Floor of a control housing that rides on a robot's crosswise frame. x, y from the robot's foot; z from the frame's top.

- M5 slot nuts: x −30 and 210, y −215 and 105.
- Cover inside: x −68.5 to 248.5, from y −233.5, back wall at 38.5. Its M4 screws, z 16: x 8, 120, 232 in front; y −110 and 15 at the sides.
- An 80 mm square motor stands through at (−14, −55), plugs reaching 48 mm toward +y.
- Controller, 4.8 kg, on four M4 legs: x 138 and 222, y −180 and −12.
- M4 fixings from above: valves (2 ± 54, −166 ± 22), panel (55, −115) and (55, 10), cable frame (138 ± 66, 28).
- Cable entry 76 × 40 at (123, −136), M4 at ±46 from below; air hose at (2, −166); two earth studs.
- Stops at 8 m/s². 300 a year.

Controller, valves and panel all stand on this sheet, and it spans 320 mm between the frame's profiles. I use 2.5 mm DC01 with edges folded up 24 mm at the front and both sides. The folds stiffen it and also take the cover's screws, in clinch nuts at z 16.

The rear has no fold, so cables can leave there. The sheet runs on past the cover's back wall to y 123, because the rear profile's screws are at 105.

The motor's opening is 84 × 94 mm: 2 mm of room round the flange and 4 mm behind the plugs, so the floor can be lowered over a fitted motor. The controller's legs are screwed from below through plain holes. Other fixings use pressed-in nuts and studs, since 2.5 mm is too thin for an M4 thread.

The sheet is zinc-plated and not painted, so the earth lugs sit on bare metal. Laser cutting makes all holes in one go.

The model, in CadQuery:

```python
"""Housing floor."""

import math
import cadquery as cq

CLEAR = {3: 3.4, 4: 4.5, 5: 5.5, 6: 6.6, 8: 9, 10: 11, 16: 17.5}
COVER_T, BRACKET_T = 1.5, 2.5  # sheet; the inside radius of a bend is one thickness
CLINCH = {3: (4.2, 6.3, 1.5), 4: (5.4, 7.9, 2)}  # self-clinching nuts: hole, body, height
STUD_D = 4


def grid(dx, dy, x=0, y=0):
    """The four corners of a hole pattern."""
    return [(x + i * dx / 2, y + j * dy / 2) for i in (-1, 1) for j in (-1, 1)]


DRIVE_Z_OFFSET = 43  # from the pulley's axis to the belt's straight run
Z_BELT_X = 29
FRAME_Y, FRAME_W, FRAME_Z = -55, 360, 482
PROFILE_W = 40
PROFILE_H = 80
FRAME_TOP = FRAME_Z + PROFILE_H
FRONT, BACK = FRAME_Y - FRAME_W / 2, FRAME_Y + FRAME_W / 2
PROFILE_Y = (FRONT + PROFILE_W / 2, BACK - PROFILE_W / 2)
Z_PULLEY_X = Z_BELT_X - DRIVE_Z_OFFSET
HOUSE_X = (-70, 250)
HOUSE_Y = (FRONT, 40)
FLOOR_SCREWS = [(x, y) for x in (-30, 210) for y in PROFILE_Y]
HOUSE_SCREW_Z, HOUSE_FRONT_SCREWS, HOUSE_SIDE_SCREWS = 578, (8, 120, 232), (-110, 15)
DOOR_X = 138
DOOR_SCREWS = (-66, 66)
ENTRY_T = 12
DOOR_Y = HOUSE_Y[1] - COVER_T - 4.5 - ENTRY_T / 2
RISER_AT, RISER_SIZE, RISER_SCREWS = (123, -136), (76, 40), (-46, 46)  # where the supply lines come up
CONTROL_AT = (167, -105)
CONTROL_FEET = grid(84, 168, 13, 9)
VALVES_AT = (2, -166)
VALVES_FEET = grid(108, 44)
PANEL_FEET = [(55, -115), (55, 10)]
FLOOR_EARTHS = [(72, -100), (72, -22)]


def window(at, size, r, depth):
    """A block with rounded corners, to cut an opening."""
    return cq.Workplane("XY").center(*at).rect(*size).extrude(depth).edges("|Z").fillet(r)


def setback(t, angle=90):
    """From the sharp outer corner of a bend to where it begins."""
    return 2 * t * math.tan(math.radians(angle) / 2)


def flange(start, end, t, length):
    """A flange folded up off the edge start-end of the floor, with its bend; it leaves to the left of the edge."""
    a, b = cq.Vector(*start), cq.Vector(*end)
    along = b - a
    outward = cq.Vector(0, 0, 1).cross(along)
    r, c = 2 * t, math.sqrt(0.5)
    return (
        cq.Workplane(cq.Plane(a, outward, along))
        .moveTo(0, 0)
        .threePointArc((r * c, r - r * c), (r, r))
        .lineTo(r, r + length)
        .lineTo(r - t, r + length)
        .lineTo(r - t, r)
        .threePointArc((t * c, r - t * c), (0, t))
        .close()
        .extrude(along.Length)
    )


def floor_nuts():
    return [(VALVES_AT[0] + x, VALVES_AT[1] + y) for x, y in VALVES_FEET] + PANEL_FEET + [(DOOR_X + x, DOOR_Y) for x in DOOR_SCREWS]


def controller_legs():
    return [(CONTROL_AT[0] + x, CONTROL_AT[1] + y) for x, y in CONTROL_FEET]


def riser_screws():
    return [(RISER_AT[0] + x, RISER_AT[1]) for x in RISER_SCREWS]


t, s = BRACKET_T, setback(BRACKET_T)
x0, x1, y0, y1 = HOUSE_X[0] + COVER_T + s, HOUSE_X[1] - COVER_T - s, FRONT + COVER_T + s, HOUSE_Y[1] - 4

floor = (
    cq.Workplane("XY")
    .polyline([(x0 + 3, y0), (x1 - 3, y0), (x1 - 3, y0 + 3), (x1, y0 + 3), (x1, y1), (x1 - 8, y1), (x1 - 8, BACK - 2),
               (x0 + 8, BACK - 2), (x0 + 8, y1), (x0, y1), (x0, y0 + 3), (x0 + 3, y0 + 3)])
    .close()
    .extrude(t)
    .edges("|Z").edges(">Y").fillet(5)
)
for start, end in (((x1 - 3, y0), (x0 + 3, y0)), ((x0, y0 + 3), (x0, y1)), ((x1, y1), (x1, y0 + 3))):
    floor = floor.union(flange(start, end, t, 19))

floor = floor.cut(window((Z_PULLEY_X, FRAME_Y + 5), (84, 94), 5, t))  # traverse motor
floor = floor.cut(window(RISER_AT, RISER_SIZE, 10, t))

for points, d in (
    ([VALVES_AT], 24),
    (FLOOR_SCREWS, CLEAR[5]),
    (controller_legs(), CLEAR[4]),
    (floor_nuts() + riser_screws(), CLINCH[4][0]),
    (FLOOR_EARTHS, STUD_D),
):
    floor = floor.cut(cq.Workplane("XY").pushPoints(points).circle(d / 2).extrude(t))

z = HOUSE_SCREW_Z - FRAME_TOP
front_holes = (
    cq.Workplane("XZ", origin=(0, y0, 0))
    .pushPoints([(x, z) for x in HOUSE_FRONT_SCREWS])
    .circle(CLINCH[4][0] / 2)
    .extrude(s)
)
side_holes = (
    cq.Workplane("YZ", origin=(HOUSE_X[0], 0, 0))
    .pushPoints([(y, z) for y in HOUSE_SIDE_SCREWS])
    .circle(CLINCH[4][0] / 2)
    .extrude(HOUSE_X[1] - HOUSE_X[0])
)

result = floor.cut(front_holes).cut(side_holes)
```
